The lowest load level of a serving robot is also the lid over its electronics. Waiters put crates and pots on it, and a dealer must be able to take it off.

Datum: the middle of the opening; z 0 is the top of the supports.
- Fixed sills close the opening at y ±233.5; their tops are at z 3.04 and should be flush with this part.
- Supports: upstands 1.2 thick along both sides, outer faces at x ±173, and M4 threaded pillars at x ±155, y ±205.
- Foam under the sills' seams needs a flat underside.
- The body's sides are at x ±180; nothing may stick out.
- Load: 20 kg anywhere, also in one pot in the middle.
- Wiped several times a day; spills.
- It leaves sideways, between two columns.
- 1,000 a year.

A plain plate is the easiest surface to wipe and to seal. It is laser-cut from 3.04 mm S235 and powder coated.

The thickness brings it flush with the sills and also suits the load. If a strip 200 mm wide carries a 20 kg pot across the 344 mm between the upstands, it sees 55 MPa and sags 1.7 mm. At half the thickness the same sum gives 14 mm.

It measures 358 × 465.6 mm: 1 mm inside the body on each side, and 0.7 mm from each sill, so that it lifts out freely while the foam still covers the seam.

Four M4 screws hold it at the pillars. Their holes are drilled and countersunk 9 mm wide, so no head stands in the way of a cloth or a crate. The plate weighs 4 kg, which one person slides out easily.

The model, in FreeCAD:

```python
"""Deck. The lowest load level, and the lid over boards, fuses, lidar and arms."""

import FreeCAD as App
import Part
from FreeCAD import Vector

PLATE = 3.04
CLEAR = {2: 2.4, 3: 3.4, 4: 4.5, 5: 5.5, 6: 6.6}  # clearance holes by thread
SIDES = (1, -1)
HALF_W = 180
DECK_INSET, DECK_PLAY, DECK_SCREW_PITCH, SINK_D = 1, 0.7, (310, 410), 9  # the deck lifts out between two sills
ARCH_Y = 190
LINER_R = 43.5
LINER_Y = ARCH_Y + LINER_R


def grid(pitch, centre=(0, 0)):
    """The four corners of a rectangle."""
    return [(centre[0] + s * pitch[0] / 2, centre[1] + t * pitch[1] / 2) for t in SIDES for s in SIDES]


DECK_SCREWS = grid(DECK_SCREW_PITCH)


def slab(length, width, height, radius):
    box = Part.makeBox(length, width, height, Vector(-length / 2, -width / 2, 0))
    upright = [e for e in box.Edges if abs(e.CenterOfMass.z - height / 2) < 1e-6]
    return box.makeFillet(radius, upright)


deck = slab(2 * (HALF_W - DECK_INSET), 2 * (LINER_Y - DECK_PLAY), PLATE, 1)
sink_depth = (SINK_D - CLEAR[4]) / 2  # 90 degree countersink
for x, y in DECK_SCREWS:
    deck = deck.cut(Part.makeCylinder(CLEAR[4] / 2, PLATE + 2, Vector(x, y, -1)))
    deck = deck.cut(Part.makeCone(CLEAR[4] / 2, SINK_D / 2, sink_depth, Vector(x, y, PLATE - sink_depth)))

result = deck
Part.show(result)
```
